A palletizing robot's stand needs an upright that carries the arm. It is welded to a 12 mm floor plate and rises 1,011 mm to a short head, which will be cut from the same section and butt-welded on top. The arm can tip it with 1,440 N m in an emergency stop; under the steady 700 N m it may lean by 0.2 mrad at most.

Measured from the upright's axis, the stand's end wall is 290 mm to the left, and folded sheet edges stand 132 mm to front and back. On the left face hang a valve block, with M5 screws 106 mm apart at heights of 743 and 833 mm, and an air receiver, with M5 screws 50 mm apart at 103 and 473 mm. The receiver stands out 165 mm. A 5 mm plate is welded on at the right, 72 mm forward. We build 300 stands a year, for dry halls.

Stiffness decides the section, not strength. A square hollow section of 200 × 200 × 8 mm in S235 has a second moment of about 3,600 cm⁴. Under 700 N m it leans by 700,000 × 1,011 / (210,000 × 36,300,000) = 0.09 mrad, less than half of what is allowed. The emergency stop bends it with only 4 MPa.

A square tube also gives flat faces for the valve block and receiver, which a round one would not. Its left face is 100 mm from the axis, so the receiver ends 25 mm short of the end wall. To front and back 32 mm stay free.

The piece is sawn to 1,011 mm from stock. Eight M5 threads go straight through the 8 mm wall, so the devices need no nuts inside a closed tube. Powder coat follows after welding.

CAD program (CadQuery, mm):

```python
"""Column."""

import cadquery as cq

SHEET = 2
STAND = dict(height=1200)
FLOOR = dict(t=12)
COLUMN = dict(side=200, wall=8, corner=16, head=150)
TOP_PLATE = dict(t=25)
VALVE = dict(at=(0, 800), size=(90, 110, 60))  # on the column, in the nose and apart from all that carries mains
RECEIVER = dict(at=(0, 300), screws=(50, 370))  # on the column, under the valve block
UNIT_EAR = 16
DECK = STAND["height"] - SHEET  # the top plate's face


def corners_of(width, height, x=0, y=0):
    return [(x + i * width / 2, y + k * height / 2) for i in (-1, 1) for k in (-1, 1)]


COLUMN_LENGTH = DECK - TOP_PLATE["t"] - COLUMN["head"] - FLOOR["t"]


def receiver_screws(v=RECEIVER):
    return corners_of(*v["screws"], *v["at"])


def column_holes():
    """For the valve block and the air receiver."""
    return [(-x, z - FLOOR["t"]) for x, z in unit_screws(VALVE) + receiver_screws()]


def rounded_bar(side, corner):
    return cq.Workplane("XY").rect(side, side).extrude(COLUMN_LENGTH).edges("|Z").fillet(corner)


def unit_screws(u):
    return corners_of(u["size"][0] + UNIT_EAR, u["size"][1] - 20, *u["at"])


column = rounded_bar(COLUMN["side"], COLUMN["corner"]).cut(
    rounded_bar(COLUMN["side"] - 2 * COLUMN["wall"], COLUMN["corner"] - COLUMN["wall"])
)

screw_holes = (
    cq.Workplane("YZ", origin=(-COLUMN["side"] / 2, 0, 0))
    .pushPoints(column_holes())
    .circle(5 / 2)
    .extrude(COLUMN["wall"])
)

result = column.cut(screw_holes)
```
